Four of these gears carry the final reduction in each travel drive of a small crawler, two drives to a machine.

1. Mesh with a 21-tooth sun and a 63-tooth internal ring, both module 2, 25 degree pressure angle. The planet's axis is 42 mm from the sun's.
2. Turn on a fixed, hardened pin of 20 mm diameter.
3. Fit between two steel faces 42.3 mm apart, with thrust surfaces.
4. Carry 6.35 kN at each mesh, in both directions, at 159 rpm for 3,000 hours.
5. Run in gear oil. The gears are slid together axially at assembly.
6. Supply 1,600 a year.

Sun and ring leave (63 − 21) / 2 = 21 teeth. The bearing is the real choice. Both meshes push the same way, so the pin carries 12.7 kN. Two K20x26x20 needle cages side by side last about 3,400 hours; one would last under 600. They need 40 mm of width, which leaves room for a 1 mm washer at each face and 0.3 of play.

The needles run straight in the gear's 26 mm bore. A separate outer ring would eat into the rim, which is only 5.5 mm from bore to tooth root.

At 40 mm width the flanks see roughly 1,100 MPa, so the gear is 16MnCr5, hobbed, case-hardened and ground. That also gives the needles a hard track. Teeth are thinned by 0.15 for backlash, and 1 mm chamfers at the tips lead the gears into mesh.

The model, in CadQuery:

```python
"""Second planet."""

import math
import cadquery as cq

MODULE = 2
PRESSURE_ANGLE = 25
SUN_TEETH = 21
BACKLASH = 0.15
LEAD_IN = 1
GEAR_TIP_R = MODULE * (SUN_TEETH / 2 + 1)
SLOW_W = 40
NEEDLE = (20, 26, 20)


def polar(r, angle):
    return r * math.cos(math.radians(angle)), r * math.sin(math.radians(angle))


def gear_outline(root_r, tip_r, thinner, module=MODULE, teeth=SUN_TEETH, angle=PRESSURE_ANGLE):
    """Involute teeth, the first on +x."""
    pitch_r = module * teeth / 2
    base_r = pitch_r * math.cos(math.radians(angle))
    involute = lambda r: math.sqrt(max((r / base_r) ** 2 - 1, 0)) - math.acos(min(base_r / r, 1))
    half = lambda r: math.degrees((math.pi * module / 2 - thinner) / (2 * pitch_r) + involute(pitch_r) - involute(r))
    start = max(base_r, root_r)
    flank = [start + (tip_r - start) * k / 4 for k in range(5)]
    outline = cq.Workplane("XY").moveTo(*polar(root_r, -half(start)))
    for i in range(teeth):
        middle, following = 360 * i / teeth, 360 * (i + 1) / teeth
        rising = [polar(r, middle - half(r)) for r in flank]
        falling = [polar(r, middle + half(r)) for r in reversed(flank)]
        if root_r < start:
            outline = outline.lineTo(*rising[0])
        outline = (
            outline.spline(rising[1:], includeCurrent=True)
            .threePointArc(polar(tip_r, middle), falling[0])
            .spline(falling[1:], includeCurrent=True)
        )
        if root_r < start:
            outline = outline.lineTo(*polar(root_r, middle + half(start)))
        outline = outline.threePointArc(
            polar(root_r, (middle + following) / 2), polar(root_r, following - half(start))
        )
    return outline.close()


def gear_blank(bore, width):
    return (
        cq.Workplane("XY")
        .circle(GEAR_TIP_R)
        .circle(bore / 2)
        .extrude(width)
        .edges(cq.selectors.RadiusNthSelector(0))
        .chamfer(0.5)
        .edges(cq.selectors.RadiusNthSelector(-1))
        .chamfer(LEAD_IN)
    )


blank = gear_blank(NEEDLE[1], SLOW_W)
teeth = gear_outline(GEAR_TIP_R - 2.25 * MODULE, GEAR_TIP_R, BACKLASH).extrude(SLOW_W)

result = blank.intersect(teeth)
```
